Three soft keys on a hand-held instrument work four small switches, each needing 2 N and 0.3 mm. Measured forward from the circuit board and up from the instrument's lower end, the switch plungers end at depth 1.9 and stand at ±7.3 mm, height 208.3, and on the centre line at heights 207.5 and 200.7. The keys come out through a frame between depths 5.6 and 7.7, by an 8.5 x 14 mm oval opening at height 204.1 and a curved one on each side, between heights 198 and 213; a ledge at depth 4.95, 1 mm wide, runs round the group behind the frame, its inner edge about 0.2 mm outside the side openings. Fingers and ethanol reach the keys, no key may need more than 5 N, and 3,000 sets are made a year.

One silicone moulding makes all three keys, returns them without springs and closes the openings behind the frame. It is pressed in a mould that parts at the web.

The web's outermost 0.5 mm is 0.8 mm thick and the gap between frame and ledge is 0.65 mm, so this edge is squeezed by 0.15 mm and needs no fastening. Inside it the web must flex at least the 0.3 mm that the switches need. If the side keys filled the openings given above, only about 0.4 mm of it would be free along their outer and upper edges, some 24 mm: in silicone of 50 Shore A, with a shear modulus of about 0.8 MPa, a key that moves as one would need about 0.8 x 24 x 0.8 x 0.3 / 0.4 = 11.5 N for a web 0.8 mm thick throughout, besides the switch's 2 N, and miss the 5 N limit.

These edges therefore lie 1 mm further in, which shortens them to some 18 mm, and between the keys and its squeezed edge the web is thinned from behind to 0.3 mm. The thin part reaches 0.4 mm over the ledge and clears it by 0.35 mm, so 1.8 mm is free to flex. The stems give too: at a Young's modulus of about 2.4 MPa, one 2.9 mm long with a mean section of 4.1 mm² shortens under 2 N by about 2 x 2.9 / (2.4 x 4.1) = 0.6 mm, so the key goes 0.9 mm. The web also pulls at the side key's inner edge, some 12 mm long and 1.7 mm from the rocker, so about 30 mm of edge counts. In shear alone the web would take about 0.8 x 0.3 x 0.9 x (18 / 1.8 + 12 / 1.7) = 3.7 N, and the key 5.7 N in all, but so thin a web bends and stretches far more easily. Bending takes about 2.4 x 30 x 0.3³ x 0.9 / 1.8³ = 0.3 N. Stretched from 1.8 to 2.01 mm, by 12%, the web pulls aslant with about 2.4 x 0.3 x 0.12 x 30 = 2.6 N, of which 0.9 / 2.01, or 1.2 N, bears on the finger. With the switch's 2 N the key thus needs about 3.5 N in all.

The frame's designer is asked to move the outer and upper edges of both side openings in by 1 mm, to follow the keys.

The keys clear their openings by 0.2 mm, but the side keys' outer and upper edges clear them by 1.2 mm until the frame has followed. All stand 0.9 mm proud, with edges rounded by 0.35 mm. The oval is a rocker with two stems, 6.8 mm apart, one for each centre switch. All four stems are 2 mm across at the tip, just touch the plungers and widen by 6° a side toward the web, which stiffens them and lets them leave the mould.

The model, in CadQuery:

```python
"""Key mat."""

import math
import cadquery as cq

FACE_Y = -7.7
BEZEL_Y = -5.6
ROCKER, ROCKER_Z, ROCKER_ARM, SIDE_KEY_AT, KEYPAD_Z = (4.05, 6.8), 204.1, 3.4, (7.3, 208.3), (200.7, 212.9)
SWITCH_H = 1.9
MAT_T, WEB_T = 0.8, 0.3  # at the squeezed edge, and inside it
SETTING_SWITCHES = [(-SIDE_KEY_AT[0], SIDE_KEY_AT[1]), SIDE_KEY_AT, (0, ROCKER_Z + ROCKER_ARM), (0, ROCKER_Z - ROCKER_ARM)]


def facing(y):
    """The plane for outlines seen from the front; its normal points at the user."""
    return cq.Workplane("XZ", origin=(0, y, 0))


def outline(points, radii, grow):
    """A face bounded by arcs through points (corner, middle, corner, ...), with its corners rounded, grown all round."""
    ends = [cq.Vector(x, z, 0) for x, z in [*points, points[0]]]
    arcs = [cq.Edge.makeThreePointArc(*ends[k:k + 3]) for k in range(0, len(points), 2)]
    face = cq.Face.makeFromWires(cq.Wire.assembleEdges(arcs))
    for corner, radius in zip(ends[:-1:2], radii):
        nearest = min(face.Vertices(), key=lambda v: (v.Center() - corner).Length)
        face = face.fillet2D(radius, [nearest])
    wire = face.outerWire()
    return cq.Sketch().face(wire.offset2D(grow)[0] if grow else wire)


def side_key_outline(side, grow=0):
    return outline([(side * x, z) for x, z in ((3, KEYPAD_Z[1] - 1), (6.8, 211.5), (10, 210.4), (8.1, 204.9), (5.3, KEYPAD_Z[0]), (5.6, 206))], (0.5, 1.2, 0.4), grow)


def keypad_outline(grow=0):
    """Round the three setting keys, 1 mm outside the side keys."""
    return outline([(11.3, 212.1), (0, KEYPAD_Z[1]), (-11.3, 212.1), (-9, 204.3), (0, 195), (9, 204.3)], (1.5, 1.5, 7.5), grow)


back = BEZEL_Y + MAT_T
key_h = back - (FACE_Y - 0.9)
mat = facing(back).center(0, ROCKER_Z).ellipse(*ROCKER).extrude(key_h)
for side in (-1, 1):
    mat = mat.union(facing(back).placeSketch(side_key_outline(side)).extrude(key_h))
mat = mat.faces("<Y").edges().fillet(0.35)

web = facing(BEZEL_Y).placeSketch(keypad_outline(1.2)).extrude(-MAT_T)
web = web.cut(facing(BEZEL_Y + WEB_T).placeSketch(keypad_outline(0.7)).extrude(-MAT_T))  # lets the keys move

post_h = -SWITCH_H - (BEZEL_Y + MAT_T)
post = cq.Solid.makeCone(1, 1 + post_h * math.tan(math.radians(6)), post_h)
posts = facing(-SWITCH_H).pushPoints(SETTING_SWITCHES).eachpoint(lambda loc: post.moved(loc), True)

result = mat.union(web).union(posts)
```
